- Carries water up from a pulsing soft tube in a pool cleaner. The moving column in it is what jerks the cleaner on when the flow stops, so length counts. 4 m³/h.
- Datum: its lower end, which sits in a soft cuff 16 mm deep. The cuff's bore is 25.2 mm, and the passage below it 23 mm. A stiff ring of 30.2 mm bore sits round the cuff from 7 to 11 mm.
- A fixed guide begins at 25 mm: bore about 27.5 mm for 5 mm, then four spring fingers with hooks of 26.2 mm, whose tips are at 39 mm.
- It must lock there at any angle, so that the soft tube is never twisted.
- Round it, a second stream needs a gap. The first tube outside narrows from 31.4 mm at 33 mm to 29.9 at 104, the next from 31.8 there to 29.8 at 198 and 28.4 at 268.
- For service the outer tube comes off, and the owner pushes this part down and out through a 34 mm throat. The guide's housing ends at 60 mm.
- Chlorinated water; 30,000 a year.

A straight tube with shoulders and beads could be turned, but at this volume moulding is far cheaper. ASA is stiff enough to be pushed on its end.

It is 198 mm long. At 1.11 kg/s the column then carries 1.11 × 0.198 = 0.22 N·s, and the tip stands 138 mm above the housing, easy to push. Outside it measures 26 mm, which leaves the second stream 1.9 mm at the tip. The bore is 23 mm at both ends and about 21 in the middle, because two cores meet there and each needs draft.

At the bottom a barb of 0.25 mm holds the cuff, because the ring just above the barb keeps the cuff from stretching over it. A shoulder 30 mm across stops under the guide, and a 27.2 mm land fits inside it. Above the fingers a bead of the same size clicks in. All of these are round, so the angle doesn't matter. The bead's lower flank slopes at 50° to the axis, so that a firm push opens the fingers again.

CAD program (CadQuery, mm):

```python
"""Inner pipe."""

import math
import cadquery as cq

DRAFT = 0.6
FIT = 0.1  # lengthwise play of shoulder and bead on the guide
BODY_TOP = 200
SEAT_AT = 28
DIAPHRAGM_BORE_R = 11.5
MOUTH_T = 4
CUFF_SEAT = 118
INNER_R, INNER_TO, NOSE_R, BARB_R, BARB_L = 13, 340, 12.7, 13.25, 4
BEAD_R, BEAD_RAMP = 13.6, 50  # the ramp lets go of the locator, in degrees off the axis
LOCATOR_H, LOCATOR_T, GUIDE_H, GUIDE_R = 35, 2, 5, 15.3
FINGER_L = 9
SLOPE = math.tan(math.radians(DRAFT))
DIAPHRAGM_AT = SEAT_AT - MOUTH_T
INNER_FROM = DIAPHRAGM_AT + CUFF_SEAT
LOCATOR_AT = BODY_TOP + LOCATOR_T - LOCATOR_H


# Carries the water from the diaphragm into the outer pipe. Its shoulder stops under the locator's guide, and its bead clicks in above the fingers at any angle
length, shoulder = INNER_TO - INNER_FROM, LOCATOR_AT - INNER_FROM - FIT
land, catch = shoulder + GUIDE_H, shoulder + GUIDE_H + FINGER_L + FIT
crest = catch + (BEAD_R - INNER_R) / math.tan(math.radians(BEAD_RAMP))
pipe = (
    cq.Workplane("XZ")
    .polyline([
        (DIAPHRAGM_BORE_R, 0), (NOSE_R, 0), (BARB_R, BARB_L), (INNER_R, BARB_L + 1),
        (INNER_R, shoulder - 3.5), (GUIDE_R - 0.3, shoulder - 1.5), (GUIDE_R - 0.3, shoulder),
        (BEAD_R, shoulder), (BEAD_R, land), (INNER_R, land + 2),
        (INNER_R, catch), (BEAD_R, crest), (BEAD_R, crest + 1), (INNER_R, crest + 4),
        (INNER_R, length - 1), (INNER_R - 0.5, length), (DIAPHRAGM_BORE_R, length),
        (DIAPHRAGM_BORE_R - length / 2 * SLOPE, length / 2),
    ])
    .close()
    .revolve(360, (0, 0, 0), (0, 1, 0))
    .faces("<Z")
    .edges(cq.selectors.RadiusNthSelector(-1))
    .fillet(0.3)
)

result = pipe
```
